A micro servo needs a cover for its wiring end, 500,000 times a year. Take the middle of the cover's outer face as datum, x along, z inward, in mm. At z 4.5 it meets a 22.8 x 12.2 case with a 20.4 x 9.8 opening. A motor at x -6.3, 10 across and 8 over its flats, ends at z 2.7, and its solder tags at z 1.3. A circuit board, 9.5 wide and 0.8 thick, spans x -1.15 to 10.05 and must lie at z 5.1. Four 1.0 screws on a 20.3 x 9.3 grid enter here; their heads, 1.85 across and 0.7 high, may not stand proud. A flat lead of three 1.2 cores leaves through the +x end just below the joint, and a tug on it must not reach the solder. The servo works in dry rooms.

I make this as a shallow ABS tray, injection moulded, with a 1.0 mm floor and 1.2 mm walls. The sprue enters in the middle of the outer face, in a well 0.3 mm deep, so its stub doesn't stand proud.

Six ledges carry the board at z 5.1. They rise 0.6 mm past the joint with 0.08 mm of play to the case wall, so they also locate the cover.

The screws pass through solid corner bosses. Two of these are stepped down to z 2.5, which backs up the motor with 0.2 mm to spare, so the joint always closes. The 2.0 mm counterbores leave only about 0.2 mm of wall at the ends; the screw grid and the case length dictate that.

The lead lies in a notch 3.8 mm wide and 1.25 mm deep. A ridge 0.35 mm high leaves 0.9 mm for the 1.2 mm cores and pinches them by a quarter against the case.

The model, in build123d:

```python
"""Bottom cover."""

import math
from collections import namedtuple
from build123d import *

LENGTH, WIDTH, CORNER_R = 22.8, 12.2, 0.6
WALL = 1.2
FLOOR_T = 1.0
DRAFT = 0.5
LOWER_SEAM = 4.5  # bottom cover to middle case
DECK = 15.9  # far end of the middle case
BOTTOM_EDGE_R = 0.15
INNER_R = 0.25
FIT = 0.05  # play at the ledges, before draft, and round the motor
SLACK = 0.2  # endwise room for what the case parts trap between them, so that the seams always close
ROOM_L, ROOM_W = LENGTH - 2 * WALL, WIDTH - 2 * WALL
UNDER_DECK = DECK - WALL
GATE_WELL_D, GATE_WELL_DEPTH, GATE_D, GATE_TAPER = 2.2, 0.3, 1.0, 0.1
SCREW_GRID = (20.3, 9.3, 2, 2)
SCREW_HEAD_H = 0.7
COUNTERBORE_D = 2.0
CLEARANCE_D = 1.1
BOSS_D = 3.3
Stage = namedtuple("Stage", "module pinion wheel shift pinion_addendum wheel_addendum face wheel_fillet")
STAGES = [  # the servo's gears, which here only set the motor's place
    Stage(0.2, 9, 47, 0.6, 0.85, 1.15, 1.0, 0),
    Stage(0.25, 10, 38, 0.75, 0.8, 1.35, 1.3, 0),
    Stage(0.3, 8, 32, 0.95, 0.65, 1.35, 1.7, 0.18),
    Stage(0.4, 7, 23, 0.9, 0.65, 1.35, 2.9, 0.24),
]
OUTPUT_X = 5.3
PIN_X = OUTPUT_X - STAGES[3].module * (STAGES[3].pinion + STAGES[3].wheel) / 2
MOTOR_X = PIN_X - STAGES[0].module * (STAGES[0].pinion + STAGES[0].wheel) / 2
MOTOR_D = 10
MOTOR_FLATS = 8
MOTOR_L = 12
MOTOR_END = UNDER_DECK - MOTOR_L
LIP_H = 0.6
LIP_T = 0.7
BOARD_Z = LOWER_SEAM + LIP_H
LEDGE_L = 1.4
LEDGE_X = (-0.55, 7.6)
END_LEDGE_L = 0.9
LEAD_NOTCH_W = 3.8
LEAD_NOTCH_H = 1.25
RIDGE_W, RIDGE_H = 0.8, 0.35  # squeezes the lead by a quarter
BASED = (Align.CENTER, Align.CENTER, Align.MIN)
HUNG = (Align.CENTER, Align.CENTER, Align.MAX)


def upward(z):
    return Plane.XY.offset(z)


def downward(z):
    return Plane((0, 0, z), x_dir=(1, 0, 0), z_dir=(0, 0, -1))


def lean(height):
    """What a drafted wall gives way over that height."""
    return height * math.tan(math.radians(DRAFT))


def motor_outline(play=0.0):
    with BuildSketch() as outline:
        Circle(MOTOR_D / 2 + play)
        Rectangle(MOTOR_FLATS + 2 * play, 2 * MOTOR_D, mode=Mode.INTERSECT)
    return outline.sketch


def case_room(wall=WALL):
    """The inside of all three case parts, between four screw bosses."""
    with BuildSketch() as room:
        Rectangle(LENGTH - 2 * wall, WIDTH - 2 * wall)
        with GridLocations(*SCREW_GRID):
            Circle(BOSS_D / 2, mode=Mode.SUBTRACT)
    return room.sketch


with BuildPart() as cover:
    with BuildSketch(downward(LOWER_SEAM)):
        RectangleRounded(LENGTH, WIDTH, CORNER_R)
    extrude(amount=LOWER_SEAM, taper=DRAFT)
    fillet(cover.edges().group_by(Axis.Z)[0], BOTTOM_EDGE_R)
    with BuildPart(mode=Mode.SUBTRACT) as hollow:
        with BuildSketch(downward(LOWER_SEAM)):
            add(case_room())
        extrude(amount=LOWER_SEAM - FLOOR_T, taper=DRAFT)
        fillet(hollow.edges().group_by(Axis.Z)[0], INNER_R)

    # Steps in two bosses back up the motor's end cap
    with BuildSketch(downward(LOWER_SEAM)):
        with Locations((MOTOR_X, 0)):
            add(motor_outline(FIT))
    extrude(amount=LOWER_SEAM - MOTOR_END + SLACK, taper=DRAFT, mode=Mode.SUBTRACT)

    # Ledges carry the board and enter the middle case as locating lips
    for top, reach in ((BOARD_Z, -FIT), (LOWER_SEAM, WALL / 2)):
        with BuildSketch(upward(FLOOR_T)):
            with Locations(*[(x, side * (ROOM_W - LIP_T + reach) / 2) for x in LEDGE_X for side in (-1, 1)]):
                Rectangle(LEDGE_L, LIP_T + reach)
            with Locations(*[((ROOM_L - LIP_T + reach) / 2, side * (LEAD_NOTCH_W + END_LEDGE_L + 2 * FIT) / 2) for side in (-1, 1)]):
                Rectangle(LIP_T + reach, END_LEDGE_L)
        extrude(amount=top - FLOOR_T, taper=DRAFT)

    # Notch for the lead, with a ridge that pinches it against the middle case as strain relief
    with Locations((LENGTH / 2, 0, LOWER_SEAM)):
        Box(3 * WALL, LEAD_NOTCH_W, LEAD_NOTCH_H, align=HUNG, mode=Mode.SUBTRACT)
    with BuildSketch(Plane.XZ):
        with Locations(((LENGTH - WALL) / 2, LOWER_SEAM - LEAD_NOTCH_H)):
            Trapezoid(RIDGE_W, RIDGE_H, 60, align=(Align.CENTER, Align.MIN))
    extrude(amount=LEAD_NOTCH_W / 2, both=True)

    # Gate well, with the stub of the sprue
    with Locations((0, 0, FLOOR_T)):
        Cone(GATE_WELL_D / 2 + 2 * GATE_WELL_DEPTH, GATE_WELL_D / 2, GATE_WELL_DEPTH, align=BASED)
    Cone(GATE_WELL_D / 2, GATE_WELL_D / 2 - GATE_TAPER, GATE_WELL_DEPTH, align=BASED, mode=Mode.SUBTRACT)
    Cone(GATE_D / 2, (GATE_D + GATE_TAPER) / 2, GATE_WELL_DEPTH, align=BASED)

    with GridLocations(*SCREW_GRID):
        Cylinder(COUNTERBORE_D / 2, SCREW_HEAD_H, align=BASED, mode=Mode.SUBTRACT)
        Cone(CLEARANCE_D / 2, CLEARANCE_D / 2 + lean(LOWER_SEAM), LOWER_SEAM, align=BASED, mode=Mode.SUBTRACT)

result = cover.part
```
